A mixing valve has two outlets for blended water, and this part closes the one that the fitter does not use. It goes into a 1/2-14 NPT female port, threaded 13.6 mm deep from its face and clear for 3.2 mm more, where a pipe is hand tight 8.1 mm in and wedges one turn (1.8 mm) later. It holds 8.6 bar at up to 82 °C in drinking water, must come out again with an inch hex key, and should stand no more than 5 mm out of the port; 4,000 are needed a year.

The pressure pushes with only about 0.3 kN, so the taper thread and the key decide the shape. The plug is turned from phosphor bronze bar and threaded on the pipe taper along its whole length.

It is 12.6 mm long: 9.9 mm goes in when wedged, and 2.7 mm stays out, which leaves about a turn and a half for a loose port. A hexagon socket for a 3/8 in key (9.53 mm) is broached 6 mm deep, so no head is needed outside. The hole under it is drilled to 7.5 mm, which gives the broach's chips 1.5 mm of room. The drill's point, which the model leaves out, goes 2.9 mm deeper and still leaves 2.3 mm of solid metal against the water, which 8.6 bar stresses to only about 5 MPa.

The model, in FreeCAD:

```python
"""Plug. z = 0 is its outer end, 2.7 mm out of the port's face when wedged, and +z runs into the port."""

import math

import FreeCAD as App
import Part
from FreeCAD import Vector

NPT = (21.1, 1.814)  # 1/2-14 NPT (ASME B1.20.1): diameter at the port's mouth, which the plug does not use, and pitch
NPT_TIP, NPT_TAPER, NPT_HIGH, NPT_HAND = 20.6, 1 / 16, 1.34, 8.13  # the standard's crest at the pipe's end, taper, thread height (crest and root truncated 0.12, of its 0.06 to 0.14) and hand-tight length
NPT_IN = NPT_HAND + NPT[1]  # one turn past hand tight: as wedged
EDGE = 0.4
PLUG_OUT = 2.7
PLUG_AF, PLUG_SOCKET, PLUG_DEEP = 9.53, 6, 7.5  # 3/8 in key


def hexagon(across):
    """Corners of a hexagon, the first on +x, from its size across flats."""
    r = across / 2 / math.cos(math.pi / 6)
    return [Vector(r * math.cos(i * math.pi / 3), r * math.sin(i * math.pi / 3), 0) for i in range(6)]


def pipe_r(along):
    """Radius of the crests of a 1/2 NPT pipe, so far from its end."""
    return (NPT_TIP + along * NPT_TAPER) / 2


def pipe_end(z, length):
    """Half section of a 1/2 NPT spigot that ends at z."""
    return [(pipe_r(length), z - length), (pipe_r(NPT_HIGH), z - NPT_HIGH), (pipe_r(0) - NPT_HIGH, z)]


PLUG_L = PLUG_OUT + NPT_IN
PLUG_OUTSIDE = [(pipe_r(PLUG_L) - EDGE, 0), *pipe_end(PLUG_L, PLUG_L - EDGE)]

section = [Vector(r, 0, z) for r, z in [(0, 0), *PLUG_OUTSIDE, (0, PLUG_L), (0, 0)]]
plug = Part.Face(Part.makePolygon(section)).revolve(Vector(0, 0, 0), Vector(0, 0, 1), 360)
bore = Part.makeCylinder(PLUG_AF / 2 - 0.01, PLUG_DEEP)
corners = hexagon(PLUG_AF)
socket = Part.Face(Part.makePolygon(corners + corners[:1])).extrude(Vector(0, 0, PLUG_SOCKET))

result = plug.cut(bore).cut(socket)
Part.show(result)
```
